On a small quadcopter a soft rubbery mount holds the antennas. It is pushed by hand over two posts on the frame, 20 mm apart, and can be pulled off again. This is one of those posts; heights are from the frame's upper face.
- An M2 x 6 screw comes up through the 2.5 mm frame.
- The mount's bore is 3.55 mm up to about 7 mm, then narrows to 3.3 mm from 7.6 mm to its top at 14.2 mm.
- The mount should grip over about 2 mm only, or a hand cannot pull it off.
- Antennas are struck in crashes; the mount should give, not the post.
- Every gram counts.
- 20,000 a year.

A round post with one thread is a bar-lathe part, and aluminium 7075-T6 is light and strong enough to outlast the soft mount.

The diameter is 3.5 mm: it slides in the 3.55 mm part of the bore and is gripped by 0.2 mm where the bore narrows to 3.3. It is measured over a fine knurl, which the model leaves out; the knurl keeps the round post from slipping in the fingers or pliers while its screw is tightened. The height of 10 mm sets the length of that grip. With a 0.4 mm chamfer at the top, the full diameter ends at 9.6 mm, which leaves 2 mm in the narrow band. The chamfer also leads the mount on.

The screw reaches 3.5 mm into the post, so the M2 thread is 4.2 mm deep. Its 1.6 mm core hole runs right through, which saves a little mass and lets the chips out.

The model, in CadQuery:

```python
"""Standoff."""

import cadquery as cq

M2 = 2
M2_CORE = 1.6
STANDOFF_D, STANDOFF_H, STANDOFF_THREAD = 3.5, 10, 4.2  # the diameter is over a fine knurl, which is not modelled

r = STANDOFF_D / 2
post = (
    cq.Workplane("XY")
    .circle(r)
    .extrude(STANDOFF_H)
    .faces(">Z")
    .edges()
    .chamfer(0.4)
    .faces(">Z")
    .workplane()
    .hole(M2_CORE)
    .faces("<Z")
    .workplane()
    .hole(M2, STANDOFF_THREAD)
)

result = post
```
